Warm vapour of water and ethanol, pushed by a pump at about room pressure, has to be led down into a clear cup, and the remaining gas let out at the top. The part that does this closes the cup, whose mouth is 70 across, on an O-ring of 73 × 2; four M5 bolts on a square of 67 clamp it between the cup's flange and a flat steel plate 84 square, which has a hole of 11 on the axis. A nozzle on the axis above and an elbow from behind both screw in with M10 × 1 taper threads 12 long; 2,000 a year.

All the passages here are straight holes, so I mill and drill the head, 15 mm thick, from polypropylene plate, which stands both liquids. It saves a mould with a threaded side core.

The outline is the plate's, 84 square with 5 mm corners. Underneath, a groove 1.6 deep and 2.8 wide squeezes the 2 mm ring by 20% and leaves it room to spread.

The inlet is drilled from behind, 8.3 above the underside, and threaded 14 deep for the elbow. That height leaves 1.7 mm of plastic between the thread and the groove it crosses. At 24 mm from the axis a 7 mm hole turns the vapour down into the cup. The outlet is on the axis, so fresh vapour enters to one side of it and does not pass straight out. The side hole is tapped in a jig after milling.

CAD program (build123d, mm):

```python
"""Condenser head. z = 0 is the underside; the exhaust enters from behind and turns down into the cup."""

from build123d import *

trap_side = 84
trap_pitch = 67
trap_chamfer = 5
head_t = 15
inlet_well = 24
inlet_h = 8.3
trap_bolts = [(x * trap_pitch / 2, y * trap_pitch / 2) for x in (-1, 1) for y in (-1, 1)]
UP = (Align.CENTER, Align.CENTER, Align.MIN)
CUT = Mode.SUBTRACT


def turned(shape):
    """A solid of revolution about z through the (radius, z) points."""
    with BuildPart() as p:
        with BuildSketch(Plane.XZ):
            with BuildLine():
                Polyline((0, shape[0][1]), *shape, (0, shape[-1][1]), close=True)
            make_face()
        revolve()
    return p.part


def rod(at, way, d, length):
    return Solid.make_cylinder(d / 2, length, Plane(at, z_dir=way))


def drilled(at, way, d, depth):
    """A blind hole with a drill's point."""
    return Plane(at, z_dir=way).location * turned([(d / 2, 0), (d / 2, depth)]).fuse(Solid.make_cone(d / 2, 0, 0.3 * d, Plane.XY.offset(depth)))


def ring(outer, inner, high):
    with BuildPart() as p:
        Cylinder(outer / 2, high, align=UP)
        Hole(inner / 2)
    return p.part


def trap_square():
    with BuildSketch() as s:
        Rectangle(trap_side, trap_side)
        chamfer(s.vertices(), trap_chamfer)
    return s.sketch


side = (0, trap_side / 2, inlet_h)
with BuildPart() as p:
    with BuildSketch():
        add(trap_square())
        with Locations(trap_bolts):
            Circle(2.75, mode=CUT)
        Circle(5, mode=CUT)
    extrude(amount=head_t)
    add(ring(77.6, 72, 1.6), mode=CUT)  # groove for the O-ring
    add([drilled(side, (0, -1, 0), 9, 18), rod(side, (0, -1, 0), 10, 14), drilled((0, inlet_well, 0), (0, 0, 1), 7, inlet_h)], mode=CUT)

result = p.part
```
